The rolling foot of a jumping stilt needs a plate between its rubber tread and the two aluminium walls above. The walls are 3 mm thick and 35 mm apart inside, and their lower edges are arcs of 48 mm radius. About the same centre, the tread's ground face has a 60 mm radius, and at least 6 mm of that depth must be rubber. A full stroke rolls the contact 38° toward the heel from straight below the centre; allow 30° beyond that, and 40° toward the toe. Landings reach 2,700 N, with perhaps only 30 mm of the arc bearing. It meets water and grit, and 4,000 are made a year.

Between the walls the plate is a short beam. Spread over its 60 mm width, 2,700 N is 45 N/mm. It bows up between them and so bears on their inner edges, with 12.5 mm of its width beyond each. The load out there bends it by 45 × 12.5² / 2 = 3,516 N·mm at the edges and relieves the middle, which keeps 45 × 35² / 8 − 3,516 = 3,375 N·mm. With 30 mm of arc bearing, a 4 mm plate has a section modulus of 80 mm³ and sees 3,516 / 80 = 44 MPa. The weld's heat softens the plate right across the span, and 5052 as welded yields at about 65 MPa. At 3 mm the stress would be 78 MPa, so it is 4 mm and leaves 8 mm for the rubber.

The 60 mm width stands 9.5 mm outside each wall, which gives the weld bead a land and the tread a wider base. The arc runs 48° toward the toe and 73° toward the heel, enough for the stroke and the allowance at both ends.

The plate is a plain rectangle, laser-cut and rolled to 48 mm inside radius. 5052 is chosen because it welds to the walls and resists water without a coating.

The model, in OpenSCAD:

```openscad
// Sole plate.

$fn = 180;

sole_r = 60;
sole_t = 8;
plate_t = 4;
sole_w = 60;
sole_arc = [-138, -17];

plate_r = sole_r - sole_t - plate_t;

// The point of the side view at radius r and angle.
function polar(r, angle) = [r * cos(angle), r * sin(angle)];

// The points of an arc of radius r from angle a to angle b.
function arc(r, a, b) =
    let (steps = ceil($fn * abs(b - a) / 360))
    [for (i = [0 : steps]) polar(r, a + (b - a) * i / steps)];

module curved_plate(radius, t, width, angles) {
    rotate([90, 0, 0])
        linear_extrude(height = width, center = true)
            polygon(concat(
                arc(radius, angles[0], angles[1]),
                arc(radius + t, angles[1], angles[0])
            ));
}

curved_plate(plate_r, plate_t, sole_w, sole_arc);
```
